- Needed: 100,000 a year, to keep the mouth of a plastic pole socket from splitting when a painter leans on the pole.
- Datum: the socket's finished outer face, z = 0, on the socket's axis.
- Plastic spigot to be banded: 24.7 mm diameter, from z = 0.4 to 9.5, with a 1 mm chamfer at its outer edge.
- Groove round the spigot: 0.65 mm deep, centred at z = 5.5, with a round floor of 1.9 mm radius.
- Behind the spigot the handle flares to 29.4 x 27 mm; stay inside that outline.
- A 19.05 mm threaded pole passes through, and its shoulder seats on the outer face.
- Load: about 530 N sideways from the pole at the mouth.
- Wet paint, rinsing and knocks.

A thin steel band is enough here. If it alone carried the 530 N, two wall sections of 0.4 x 9.5 mm would see 70 MPa, which suits DC01, a soft drawing steel.

The shape is a shallow cup, 25.4 mm across and 9.5 mm deep, so it draws easily from strip. Its outside corner radius of 1.4 mm leaves 1 mm inside, two and a half thicknesses. The end wall gives the pole's shoulder a steel seat. Its 20 mm hole, pierced after drawing, clears the thread.

The inside is 24.6 mm, 0.1 mm tight on the spigot. Because plastic relaxes, the press fit isn't trusted alone: two dimples, 0.6 mm deep, are staked into the groove once the cup is on. They sit 90° apart on one side, which can face the back of the handle.

Nickel plating protects the steel from water and paint.

The part in FreeCAD (millimetres):

```python
"""Ferrule."""

import FreeCAD as App
import Part
from FreeCAD import Vector

FERRULE_D, FERRULE_L, FERRULE_R = 25.4, 9.5, 1.4
FERRULE_T, FERRULE_HOLE = 0.4, 20
DIMPLE_R, DIMPLE_DEPTH, DIMPLE_Z, DIMPLE_ANGLES = 1.5, 0.6, 5.5, (45, 135)  # staked into a groove at the back
DIMPLE_CENTRE = FERRULE_D / 2 + DIMPLE_R - DIMPLE_DEPTH


def rounded_cylinder(radius, length, fillet, z):
    cylinder = Part.makeCylinder(radius, length, Vector(0, 0, z))
    bottom_edge = min(cylinder.Edges, key=lambda edge: edge.CenterOfMass.z)
    return cylinder.makeFillet(fillet, [bottom_edge])


def ferrule_cup():
    outside = rounded_cylinder(FERRULE_D / 2, FERRULE_L, FERRULE_R, 0)
    inside = rounded_cylinder(FERRULE_D / 2 - FERRULE_T, FERRULE_L - FERRULE_T, FERRULE_R - FERRULE_T, FERRULE_T)
    hole = Part.makeCylinder(FERRULE_HOLE / 2, FERRULE_L)
    return outside.cut(inside).cut(hole)


def dimple_spheres(radius):
    sphere = Part.makeSphere(radius)
    sphere.translate(Vector(DIMPLE_CENTRE, 0, DIMPLE_Z))
    return [sphere.rotated(Vector(0, 0, 0), Vector(0, 0, 1), angle) for angle in DIMPLE_ANGLES]


core = Part.makeCylinder((FERRULE_D - FERRULE_T) / 2, FERRULE_L)
bumps = [core.common(sphere) for sphere in dimple_spheres(DIMPLE_R + FERRULE_T)]

result = ferrule_cup().fuse(bumps).cut(dimple_spheres(DIMPLE_R)).removeSplitter()
Part.show(result)
```
